A keyed pinion sits on the Ø14 shaft of a servo motor and could creep off. Something must hold it on from the end.

- The pinion is pushed against a collar and stands 0.5 mm proud of the shaft's tip. Its end face is flat from Ø15 out to Ø38.
- The shaft has an M5 thread in its end. The screw has a button head, Ø9.5 and 2.75 mm high, and is secured with thread locker.
- The housing's floor is 5.5 mm beyond the pinion's end face, for everything that is fitted there.
- Spur teeth, so there is hardly any axial force: allow 100 N. Up to 5000 rpm, in grease.
- One per robot, 300 a year.

The pinion's end stands proud of the shaft, so a flat washer under the screw presses on the pinion and not on the shaft. It is laser-cut from DC01 sheet and zinc-plated.

The outside is Ø22, which gives a band 3.5 mm wide on the pinion's face beyond its Ø15 chamfer. The hole is 5.5 mm for the M5 screw.

The housing limits the thickness. With 2 mm of washer and 2.75 of head, 0.75 mm is left to the floor; a 3 mm washer would touch it. Two millimetres is thin for a fully tightened M5, which would dish the washer into the 0.5 mm gap. So the screw is tightened only to about 1 kN, ten times the axial force, and the thread locker keeps it there.

CAD program (build123d, mm):

```python
"""J4 end washer. ."""

from collections import namedtuple
from build123d import *

Thread = namedtuple("Thread", "pitch drill clear spot head key")
METRIC = {3: Thread(0.5, 2.5, 3.4, 6.5, 5.5, 2.5), 4: Thread(0.7, 3.3, 4.5, 8, 7, 3), 5: Thread(0.8, 4.2, 5.5, 10, 8.5, 4), 6: Thread(1, 5, 6.6, 11, 10, 5),
          8: Thread(1.25, 6.8, 9, 15, 13, 6), 10: Thread(1.5, 8.5, 11, 18, 16, 8), 12: Thread(1.75, 10.2, 13.5, 20, 18, 10), 16: Thread(2, 14, 18, 26, 24, 14)}
Motor = namedtuple("Motor", "side plate pilot pilot_h pcd screw holes shaft shaft_l collar key end_screw body length lead", defaults=[-1])
J4_MOTOR = Motor(60, 7, 50, 3, 70, 4, 4, 14, 30, 3, 5, 5, 90, 108)


def top(z, x=0, y=0):
    return Plane((x, y, z), (1, 0, 0), (0, 0, 1))


def disc(d, at=(0, 0)):
    return Face(Wire.make_circle(d / 2, top(0, *at)))


def prism(plane, face, low, high, draft=0):
    """The face carried along the plane's normal; with draft it narrows as it rises from low."""
    base, way = face.moved(Pos(0, 0, low)), Vector(0, 0, high - low)
    solid = Solid.extrude_taper(base if high > low else -base, way, draft) if draft else Solid.extrude(base, way)
    return solid.moved(plane.location)


def cut(*shapes):
    add(list(shapes), mode=Mode.SUBTRACT)


def flat(face, thickness, holes=(), cutouts=()):
    """A laser blank; holes are (x, y, diameter)."""
    add(prism(Plane.XY, face, 0, thickness))
    cut(*[prism(Plane.XY, opening, -1, thickness + 1) for opening in [*(disc(d, (x, y)) for x, y, d in holes), *cutouts]])


motor = J4_MOTOR
thickness = 2

with BuildPart() as washer:
    flat(disc(motor.shaft + 8), thickness, [(0, 0, METRIC[motor.end_screw].clear)])

result = washer.part
```
